The heated air jacket round an incubator chamber is open at the top. Design the lid that closes it.

Measure down from the lid's upper face and back from the insulating mat at the jacket's front. The jacket's aluminium side walls are 582 mm apart inside, and their upper edges lie 2 mm down. Its back wall has its inner face 497.5 mm back and the same upper edge.

The chamber's top is 11 mm down and its rear wall 477.5 mm back. Lid and jacket are joined first, then pushed over the chamber together from behind.

Self-adhesive heater foil covers the upper face and reaches 200 °C. A 40 mm insulating board lies on the foil, but it also rests on the boards at both sides, so the lid carries only part of its weight. No fan moves the air below. One per cabinet, 1,500 cabinets a year.

Heater foil needs a flat face that spreads heat, so the lid is 1 mm aluminium 5052, the same metal as the walls it is spot-welded to. It is laser-cut and bent, and stoved black only after it is welded to the jacket, as spot welding fails through paint. The black helps it radiate heat to the chamber without a fan.

The sheet is 582 × 497.5 mm and fills the jacket from wall to wall and from the front mat to the back. Flanges 16 mm deep turn down at both sides and at the rear. They overlap the jacket's walls by 14 mm, enough for a row of spot welds, and stiffen the sheet under the insulation.

The front edge has no flange. One of 16 mm would hang below the chamber's top, which is only 11 mm down, and the jacket could not be pushed on. The rear flange does no harm, as it ends up behind the chamber. Under the sheet, 10 mm of air remains. Small reliefs at the rear corners let the three flanges fold separately.

The model, in build123d:

```python
"""Jacket lid, drawn upside down: its upper face is z = 0 and the flanges rise from it. The origin is the sheet's middle, and the rear is at +y."""

from build123d import *

THIN, THICK = 1, 1.5  # sheet gauges
ROOM_Z = 499
ROOM_BACK = 499
BREAK = 8
PAN_Y = 235
JACKET_W, JACKET_H, AIR_GAP = 584, 624, 20
COLLAR_T = 12
COLLAR_Y, JACKET_Y = THICK + BREAK + THIN, ROOM_BACK + AIR_GAP + 2 * THIN
JACKET_D = JACKET_Y - COLLAR_Y - COLLAR_T
COLD_SPOT = 60  # a hole in the jacket's floor, which is otherwise the same sheet; the lid has none
FRONT = Rot(90, 0, 0)
JACKET_AT = Pos(0, JACKET_Y, ROOM_Z) * FRONT
LID_AT = [JACKET_AT * Rot(0, 0, a) * Pos(0, JACKET_H / 2, (JACKET_D + THIN) / 2) * FRONT * Rot(0, 0, 180) for a in (0, 180)]
COLD_AT = Pos(0, PAN_Y, ROOM_Z - JACKET_H / 2 + THIN)
ON = (Align.CENTER, Align.CENTER, Align.MIN)
CUT = Mode.SUBTRACT


def disc(d, z0, z1, mode=Mode.ADD):
    with Locations((0, 0, z0)):
        Cylinder(d / 2, z1 - z0, align=ON, mode=mode)


def seen_from(origin, places):
    return Locations([origin.inverse() * p for p in places])


def pierce(origin, places, d, reach=5):
    """Holes in the piece that stands at origin."""
    with seen_from(origin, places):
        disc(d, -reach, reach, CUT)


def folded(middle, t, width, plane=Plane.XZ, inside=1):
    """Sheet bent along a middle line, with an inside radius of so many thicknesses."""
    with BuildPart() as part:
        with BuildSketch(plane):
            with BuildLine():
                FilletPolyline(*middle, radius=(inside + 0.5) * t) if len(middle) > 2 else Line(*middle)
            trace(line_width=t)
        extrude(amount=width / 2, both=True)
    return part.part


def tray(w, h, t, x=(0, 0), y=(0, 0), x_lips=(0, 0), y_lips=(0, 0)):
    """A sheet on z = 0 with flanges of these heights at its low and high x and y edges; a lip turns inward, or outward if negative."""
    with BuildPart() as part:
        for span, across, heights, lips, others, turn in ((w, h, x, x_lips, y, 0), (h, w, y, y_lips, x[::-1], 90)):
            ends = []
            for side, height, lip in zip((-1, 1), heights, lips):
                edge = side * (span - t) / 2
                rim = [(edge, height - t / 2), (side * (span / 2 - lip), height - t / 2)] if lip else [(edge, height)]
                ends.append([(edge, t / 2), *rim] if height else [(side * span / 2, t / 2)])
            low, high = (3 * t * bool(other) for other in others)  # corner reliefs
            add(Rot(0, 0, turn) * Pos(0, (low - high) / 2) * folded(ends[0][::-1] + ends[1], t, across - low - high))
    return part.part


floor = False

with BuildPart() as part:
    add(tray(JACKET_W - 2 * THIN, JACKET_D - THIN, THIN, x=(16, 16), y=(0, 16)))
    if floor:
        pierce(LID_AT[1], [COLD_AT], COLD_SPOT)

result = part.part
```
